Three ports of an oil tank need a thread that its 8 mm steel plates are too thin to hold: the drain in the floor, the leak-oil return in the back and the level sensor in the lid. All three fittings have an M16 × 1.5 thread 12 mm long and seal on a face around it. The largest has a hexagon 22 mm across flats.

The outer face must be flush with the plate. The tank holds oil at 0.1 bar, its floor measures about 366 × 358 mm inside, and the fittings are undone at services. That makes 180 pieces a year.

One plain piece can serve all three ports. It is a 16 mm length of 32 mm round S355 bar, faced, drilled and tapped M16 × 1.5 right through in one clamping on the lathe, then parted off and welded into its plate. The turned face goes outward: the fittings seal on it, and a saw cut would be too rough and not square to the thread.

The length takes the full 12 mm of thread with 4 mm to spare, where the plate alone would hold 8 mm. The diameter leaves 8 mm of wall round the thread. It also gives the 22 mm hexagon, 25.4 mm over its corners, a full seat.

Flush outside, the boss stands 8 mm into the tank. In the back and the lid that does no harm. At the drain it keeps back a layer of about 366 × 358 × 8 mm, roughly 1 L, which has to be wiped out when the tank is cleaned. I accept that for having a single part.

CAD program (FreeCAD, mm):

```python
"""Tank boss."""

import FreeCAD as App
import Part
from FreeCAD import Vector

TANK_BOSS_D = 32
TANK_BOSS_L = 16

boss = Part.makeCylinder(TANK_BOSS_D / 2, TANK_BOSS_L, Vector(0, 0, -TANK_BOSS_L))
bore = Part.makeCylinder(16 / 2, TANK_BOSS_L, Vector(0, 0, -TANK_BOSS_L))  # M16 x 1.5

result = boss.cut(bore)
Part.show(result)
```
